Design the underside cover of a 21.3 kg bench instrument, 1,500 a year. It lies between four feet, whose tops are 6 mm above the bench, and a steel chassis floor, 310 mm wide, whose underside is at 18 mm. The feet stand at ±133 mm from the centreline, the rear pair 315 mm behind the front pair; an M4 screw runs up through each into a nut in the steel. With the drawer out and a hand on it, nearly everything rests on the front feet: (209 + 20) / 2 = 115 N each. Two people lift the instrument, 104 N a side, with their fingers under the steel floor's side edges, about 175 mm behind the front feet. The outer shell's side walls are 346 to 353 mm apart inside and end 31 mm above the bench in front, falling to 15 mm behind; the gap behind that edge must keep fingers out. In front the shell also turns under, to a lip that ends about 8 mm ahead of the front feet's screws; the rear cover begins 347 mm behind them. A flat cable and screw heads hang up to 2 mm below the steel. Mains is inside, and spills get wiped up with ethanol and bleach.

The cover has to pass the feet's load to the steel and leave the steel free for hands. It is a shallow tray moulded in PC-ABS V0, because mains is above it, with a 3 mm floor.

Four bosses, 9.5 mm across at the root, reach the chassis at 18 mm, while the edges stop 0.5 mm short, so the load goes through the bosses alone. At a boss's top, 115 N on 47 mm² adds 2.4 MPa to the screw's clamping, which is low for this plastic.

At each side a handhold 140 mm long at its mouth opens right up to the steel floor and gives fingers about 24 mm behind its edge. Most of the lifting force therefore goes straight into the steel. The plastic rim just outside it, 10 mm wide, lies level with it and takes a share: about 104 × 10 / 34 = 31 N if the fingers press evenly. Over 140 mm that bends the 3 mm wall above, 18 mm high, with 31 × 140 / 8 / 162 = 3.3 MPa, which is low too. The handhold's walls lean 25°, which guides the fingers in and releases the mould.

The side walls lean out 12° and rise to 36 mm, behind the shell's lower edge, so the gap there narrows to 4 to 7 mm. Two low ribs cross the floor.

The model, in CadQuery:

```python
"""Base. z = 0 is the bench; y runs back from 50 mm ahead of the front feet's screws."""

from math import dist, radians, sin, tan
import cadquery as cq

WALL = 3
DRAFT = 1
CORNER_R = WALL / 2
BASE_FRONT = 42
BASE_END = 395
BASE, BASE_LEAN, BASE_RIBS = ((156, 36, 4), (163, 80, 20), (163, 330, 0), (156, BASE_END - 1, 10)), 12, (130, 240)
BASE_RIM = 36
FOOT_H = 6
FEET_X = 133
FEET_Y = (50, 365)
HANDHOLD, HANDHOLD_AT, HANDHOLD_LEAN = (90, 140), (170, 225), 25
SHEET = 2
FLOOR_Z = 20
CHASSIS_X = 155

FEET = [(side * FEET_X, y) for side in (1, -1) for y in FEET_Y]


def outline(points, grow=0):
    """A closed wire through the (x, y, radius) points of the right half and their mirror images."""
    points = [*points, *((-u, v, r) for u, v, r in points[::-1])]
    wire = cq.Wire.makePolygon([cq.Vector(u, v, 0) for u, v, _ in points], close=True)
    for u, v, r in points:
        if r:
            corner = min(wire.Vertices(), key=lambda c: dist(c.toTuple(), (u, v, 0)))
            wire = wire.fillet2D(r, [corner])
    return wire.offset2D(grow, "intersection")[0] if grow else wire


def rectangle(size, radius, grow=0):
    return cq.Sketch().rect(size[0] + 2 * grow, size[1] + 2 * grow).vertices().fillet(radius)


def flared(wire, z, depth, lean):
    """The outline raised from z; it widens by lean degrees."""
    top = wire.offset2D(depth * tan(radians(lean)), "intersection")[0]
    return cq.Workplane(
        obj=cq.Solid.makeLoft([wire.translate(cq.Vector(0, 0, z)), top.translate(cq.Vector(0, 0, z + depth))])
    )


def pins(d, start, end, draft):
    """Drafted cones along the axes of the feet, d across at start."""
    low = d - 2 * abs(end - start) * sin(radians(draft))
    pin = cq.Solid.makeCone(
        d / 2, low / 2, abs(end - start), cq.Vector(0, 0, FOOT_H + start), cq.Vector(0, 0, end - start)
    )
    return cq.Workplane("XY").pushPoints(FEET).eachpoint(lambda loc: pin.moved(loc))


def handholds(grow=0):
    """Finger room at both sides, right up to the chassis floor, which takes the weight."""
    hollow = (
        cq.Workplane("XY", origin=(0, 0, FOOT_H - 1))
        .placeSketch(rectangle(HANDHOLD, 20 + grow, grow))
        .extrude(FLOOR_Z - SHEET - FOOT_H + 1 + grow, taper=HANDHOLD_LEAN)
        .faces(">Z")
        .edges()
        .fillet(CORNER_R + grow)
    )
    x, y = HANDHOLD_AT
    return hollow.translate((x, y, 0)).union(hollow.translate((-x, y, 0)))


def base_room():
    room = flared(outline(BASE, 0.6 - WALL), FOOT_H + WALL, 40, BASE_LEAN).cut(handholds(WALL))
    # where the handholds break through the side walls
    notches = room.edges().filter(
        lambda e: abs(e.Center().x) > BASE[1][0] - WALL
        and abs(e.Center().y - HANDHOLD_AT[1]) < HANDHOLD[1] / 2 + WALL
        and e.Center().z < FLOOR_Z + WALL
    )
    room = room.faces("<Z").edges().add(notches).fillet(CORNER_R)
    x, y = CHASSIS_X + 0.8, HANDHOLD[1] / 2 + 10 + 0.8
    chassis = outline(((x, HANDHOLD_AT[1] - y, 1), (x, HANDHOLD_AT[1] + y, 1)))
    return room.union(flared(chassis, FLOOR_Z - SHEET - 0.5, 10, 3))


def base_trim():
    """The base begins at the shell's lip; only its side walls rise past the chassis floor, behind the shell's lower edge."""
    low = FLOOR_Z - SHEET - 0.5
    nose = ((0, FOOT_H), (BASE_FRONT, FOOT_H), (BASE_FRONT + 0.3, FOOT_H + WALL + 0.5))
    return (
        cq.Workplane("YZ", origin=(-250, 0, 0))
        .polyline([*nose, (50, low), (54, BASE_RIM), (318, BASE_RIM), (324, low), (430, low), (430, 80), (0, 80)])
        .close()
        .extrude(500)
        .edges("|X")
        .filter(lambda e: abs(e.Center().z - BASE_RIM) < 0.01)
        .fillet(2)
    )


def foot_bores():
    return pins(4.9, FLOOR_Z - FOOT_H, 0, 0.5)


def make_base():
    base = (
        flared(outline(BASE), FOOT_H, BASE_RIM, BASE_LEAN)
        .cut(handholds())
        .faces("<Z")
        .edges()
        .fillet(CORNER_R + WALL)
        .cut(base_room())
        .cut(base_trim())
        .union(pins(9.5, WALL - 1, FLOOR_Z - SHEET - FOOT_H, DRAFT))
    )
    for y in BASE_RIBS:
        rib = (
            cq.Workplane("XY", origin=(0, y, FOOT_H + WALL))
            .placeSketch(rectangle((2 * BASE[2][0] - 1, 1.8), 0.3))
            .extrude(6, taper=DRAFT)
        )
        base = base.union(rib)
    return base.cut(foot_bores()).cut(handholds())


result = make_base()
```
